One hub piece must turn a wheelchair's plastic wheel, its chain sprocket and its brake rotor together. Lengths are from the sprocket's seat, positive toward the wheel.

- Wheel: its web is at 37.5, with five M6 bolts on a 66 mm circle that reach 13.4 mm past the web's face. Its hub, 44 mm across, stands out 15 mm from the web and centres this piece.
- Sprocket: 3 mm thick, hole 42.2 mm, with five M5 screws on a 54 mm circle that reach 9 mm past the seat.
- Brake rotor: 2.2 mm thick, between -11.7 and -13.9. Its hole is 32.2 mm square, with corners cut to a 42.2 mm circle, and it must float endwise.
- The brake's cover leaves a 44 mm opening.
- A fixed 20 mm spacer passes through the middle.
- Torque: 45 N m from the chain at most, 30 N m from the brake.

Four a year are needed, and weight counts.

All three neighbours must run true to one axis, so the piece is turned from one bar, with the square milled afterwards. At 45 N m each M5 screw carries about 330 N, and the brake presses the square's flats with some 55 MPa at most. Aluminium 6061-T6 bears both and keeps the weight down.

On the wheel's side is an 84 mm flange with a 44.2 mm recess that centres on the hub. The recess is 32 mm deep, more than the hub needs, to take out metal. The M6 threads are 16 mm deep for the bolts' 13.4. A 66 mm neck backs the sprocket, with M5 threads 11 mm deep. Both sets of holes lie at the same angles, but their bottoms stay 4.5 mm apart.

Beyond the seat, a 42 mm spigot centres the sprocket. From -3 to -19 it becomes the 32 mm square, long enough for the rotor to float, and its corners pass the cover with 1 mm to spare. The 22 mm bore clears the spacer.

The part in build123d (millimetres):

```python
"""Sprocket carrier. Centred on the wheel's hub and tapped M6 for its bolts; the sprocket sits on its spigot at z = 0, on five M5, and its square turns the brake's rotor."""

from build123d import *

UP = (Align.CENTER, Align.CENTER, Align.MIN)
DOWN = (Align.CENTER, Align.CENTER, Align.MAX)


def polar(radius, angle):
    return Vector(radius, 0).rotate(Axis.Z, angle)


LEAD_IN = 0.5
SPROCKET_T = 3
CHAIN_AT = -36
WHEEL_AT = 13
HUB_D = 44
WEB_T = 20
SPOKES = 5
WHEEL_BOLT_R = 33
SPROCKET_SCREW_R = 27
CARRIER_D, FLANGE_L, NECK_D, CARRIER_BORE, SPIGOT_D, SQUARE, SQUARE_L = 84, 22, 66, 22, 42, 32, 16
RECESS_D, RECESS_L = HUB_D + 0.2, 32
BOLT_THREAD_L, SCREW_THREAD_L, TAP_ROOM = 16, 11, 3
CARRIER_L = WHEEL_AT - WEB_T / 2 - CHAIN_AT - SPROCKET_T / 2


def turned(steps):
    """A shaft from steps (diameter, from, to)."""
    with BuildPart() as shaft:
        for d, start, end in steps:
            with Locations((0, 0, start)):
                Cylinder(d / 2, end - start, align=UP)
    return shaft.part


WHEEL_BOLTS, SPROCKET_SCREWS = [[polar(radius, k * 360 / SPOKES) for k in range(SPOKES)] for radius in (WHEEL_BOLT_R, SPROCKET_SCREW_R)]
NOSE_L = SPROCKET_T + SQUARE_L

with BuildPart() as carrier:
    add(turned([(SPIGOT_D, -NOSE_L, 0), (NECK_D, 0, CARRIER_L - FLANGE_L), (CARRIER_D, CARRIER_L - FLANGE_L, CARRIER_L)]))
    Hole(CARRIER_BORE / 2)
    with Locations((0, 0, CARRIER_L)):
        Cylinder(RECESS_D / 2, RECESS_L, align=DOWN, mode=Mode.SUBTRACT)
    rims = carrier.edges().filter_by(GeomType.CIRCLE).group_by(Axis.Z)
    chamfer(rims[0] + rims[-1] + [rims[k].sort_by(SortBy.RADIUS)[-1] for k in (1, 3)], LEAD_IN)
    with BuildSketch(Plane.XY.offset(-SPROCKET_T)):
        Circle(NECK_D / 2)
        Rectangle(SQUARE, SQUARE, mode=Mode.SUBTRACT)
    extrude(amount=-SQUARE_L, mode=Mode.SUBTRACT)
    for places, z, way, size, core, depth in ((WHEEL_BOLTS, CARRIER_L, DOWN, 6, 5, BOLT_THREAD_L), (SPROCKET_SCREWS, 0, UP, 5, 4.2, SCREW_THREAD_L)):
        with Locations((0, 0, z)), Locations(*places):
            Cylinder(size / 2, depth, align=way, mode=Mode.SUBTRACT)
            Cylinder(core / 2, depth + TAP_ROOM, align=way, mode=Mode.SUBTRACT)

result = carrier.part
```
